- Cools five insulated power packages, 36 W together, in a mains power supply. Air at up to 55 °C is drawn along y, 6.5 l/s through the whole case.
- Datum: top of the circuit board, z up. The packages stand with their backs on the plane x = 0, on its +x side, and reach z 19.8.
- M3 screws hold them at z 16.25, at y 12, 30, 41, 52 and 63, and reach up to 4.6 mm past the plane x = 0.
- Two 2 mm solder pins stand in the board at x −2, y 23.5 and 56. Their shoulders are at z 2, their tips at z 6.
- Live solder pads lie on the board underneath.
- Room: x −21 to 7, y −2 to 71, z up to 32.
- Yearly need: 200,000.

Air along one axis and packages on one plane suit an extrusion: aluminium 6063, sawn to 69 mm, then drilled and tapped.

A 4 mm spine stands behind the packages. Eleven fins, 1 mm thick at 2.75 mm pitch, reach 15 mm into the air lane. The four upper ones run on as 5.5 mm stubs over the packages, where the room is otherwise empty; the lowest stub clears them by 1.5 mm. That makes about 0.028 m². At an assumed 40 W/m²K, 36 W raise it 32 K above the air.

The screws need more depth than the spine has, so a rib in the section thickens it to 8 mm at their height, and the M3 holes go 5.5 mm deep.

Two 2 mm holes in the underside press onto the pins. Their shoulders hold the sink 2 mm above the live pads.

CAD program (FreeCAD, mm):

```python
"""Heat sink. An extrusion whose fins lie in the air lane; the devices are screwed to its other face.

z = 0 is its underside, 2 mm above the board's top. SINK_X, SINK_Y, SINK_PINS_Y and the places in LEADED are the whole case's coordinates."""

import FreeCAD as App
import Part
from FreeCAD import Vector

SINK_X, SINK_Y, SINK_L, SPINE, SINK_PINS_Y = 22.3, 61, 69, 4, (84.5, 117)  # x: the face that the devices lie on
SINK_PIN_D = 2
SINK_PIN_DEPTH = 5
FIN, FIN_PITCH, FINS, FIN_REACH, STUBS, STUB_REACH = 1, 2.75, 11, 15, 4, 5.5  # the upper fins run on as stubs over the devices
SINK_H = FIN + (FINS - 1) * FIN_PITCH
SCREW_RIB = 8
SINK_TAP = 5.5
SWITCH_PINS, BRIDGE_PINS = [(2.54, 2.5), (0, 6.1), (-2.54, 2.5)], [(x, 1.9) for x in (7.62, 2.54, -2.54, -7.62)]  # the drain's lead is cranked for creepage
DIODE_PINS = SWITCH_PINS[::2]
FILTER_PINS, BOOST_PINS, BULK_PINS = [(4, 7), (-4, 7), (-4, -7), (4, -7)], [(0, -6), (0, 6)], [(-5, 0), (5, 0)]
MAIN_PINS = [(-14, -13), (-7.2, -13)]
STANDBY_PINS = [(-6.5, -7), (-2.2, -7), (2.2, -7), (5, -7), (4, 7), (-4, 7)]
FUSE_PINS = [(0, -3), (0, 3)]
HEADER_PITCH = 2
HEADER_D = 0.5
HEADER_OUT = 3.6
CONTROL_PINS = [((n - 9.5) * HEADER_PITCH, 0) for n in range(20) if n not in (2, 3)]  # the gap keeps the high-side drive apart
MANAGER_PINS = [((n - 4) * HEADER_PITCH, -row * HEADER_PITCH) for n in range(9) for row in (0, 1)]
CARD_X = 64.6
CONTROL_Y = 106
MANAGER_Y = 170
LEADED = {"F1": ((56.3, 51), 180, FUSE_PINS, 1),
          "L3": ((37.9, 46), 0, FILTER_PINS, 1.2),
          "L1": ((18, 46), 0, FILTER_PINS, 1.2),
          "BR1": ((SINK_X, 73), -90, BRIDGE_PINS, 1.2),
          "L2": ((44.5, 65.5), -90, BOOST_PINS, 1.2),
          "Q1": ((SINK_X, 91), -90, SWITCH_PINS, 0.9),
          "D1": ((SINK_X, 102), -90, DIODE_PINS, 0.9),
          "Q2": ((SINK_X, 124), -90, SWITCH_PINS, 0.9),
          "Q3": ((SINK_X, 113), -90, SWITCH_PINS, 0.9),
          "C1": ((44.7, 129), 0, BULK_PINS, 1),
          "T1": ((38.5, 148.2), 0, MAIN_PINS, 1.4),
          "T2": ((11.3, 142.5), 0, STANDBY_PINS, 0.7),
          "J3": ((CARD_X - HEADER_OUT, CONTROL_Y), -90, CONTROL_PINS, HEADER_D),
          "J4": ((CARD_X - HEADER_OUT, MANAGER_Y), -90, MANAGER_PINS, HEADER_D)}

levels = [SINK_H - FIN / 2 - k * FIN_PITCH for k in range(FINS)]

SINK_HOLES_Y = [y - SINK_Y for (x, y), *_ in LEADED.values() if x == SINK_X]

spine = Part.makeBox(SPINE, SINK_L, SINK_H, Vector(-SPINE, 0, 0))
fins = [Part.makeBox(SPINE + FIN_REACH, SINK_L, FIN, Vector(-(SPINE + FIN_REACH), 0, z - FIN / 2)) for z in levels]
stubs = [Part.makeBox(STUB_REACH, SINK_L, FIN, Vector(0, 0, z - FIN / 2)) for z in levels[:STUBS]]
screw_rib = Part.makeBox(SCREW_RIB, SINK_L, 2 * FIN_PITCH, Vector(-SCREW_RIB, 0, SINK_H / 2 - FIN_PITCH))

sink = spine.multiFuse(fins + stubs + [screw_rib]).removeSplitter()
sink = sink.makeFillet(0.4, [e for e in sink.Edges if e.BoundBox.YLength > SINK_L / 2])

screw_holes = [
    Part.makeCylinder(1.5, SINK_TAP, Vector(0, y, SINK_H / 2), Vector(-1, 0, 0))
    for y in SINK_HOLES_Y
]
pin_holes = [
    Part.makeCylinder(SINK_PIN_D / 2, SINK_PIN_DEPTH, Vector(-SPINE / 2, y - SINK_Y, 0))
    for y in SINK_PINS_Y
]

result = sink.cut(screw_holes + pin_holes)
Part.show(result)
```
